Pickers climb onto an orchard platform by three rungs, and this upright holds the rungs on one side and hangs from the chassis on the other. Its support is the end of a 44.45 mm square arm whose axis is 726 mm above the ground; the rungs, 44 mm deep and 178 mm long, have their tops at 306, 522 and 738 mm, and point outwards but 14° forward. A person may put 1,500 N on the tip of any rung, boots bring mud and wet, at least 200 mm must stay free above the ruts, and 150 are made a year.

Rungs on one side of a single upright bend it in two directions, and a boot that pushes sideways twists it, which calls for a closed section. I take 44.45 mm square tube with a 3 mm wall, the size of the arm, so that the two meet face to face and weld all along.

A person on a rung's tip stands about 195 mm from the tube's axis: 1,500 × 0.195 = 292 N m. With a section modulus of about 6,100 mm³ that is 48 MPa, and the rungs' forward slant adds about 11 MPa. Mild steel S235 is ample.

The piece is one saw cut of 508 mm, from 252 to 760 mm above the ground. That leaves nearly 10 mm of tube below the lowest rung and 12 mm above the arm for the welds, and the foot stays clear of the ruts. There are no holes or bends.

The model, in CadQuery:

```python
"""Step stringer."""

import cadquery as cq

TUBE_CORNER = 1.5  # outer corner radius of rectangular tube, in walls
STRINGER_TUBE = (44.45, 44.45, 3)
STRINGER_Z = (252, 760)


def tube(section, z0, z1):
    """Rectangular tube (x, y, wall) along z."""
    width, height, wall = section
    outer = (
        cq.Workplane("XY", origin=(0, 0, z0))
        .rect(width, height)
        .extrude(z1 - z0)
        .edges("|Z")
        .fillet(TUBE_CORNER * wall)
    )
    inner = (
        cq.Workplane("XY", origin=(0, 0, z0))
        .rect(width - 2 * wall, height - 2 * wall)
        .extrude(z1 - z0)
        .edges("|Z")
        .fillet((TUBE_CORNER - 1) * wall)
    )
    return outer.cut(inner)


result = tube(STRINGER_TUBE, *STRINGER_Z)
```
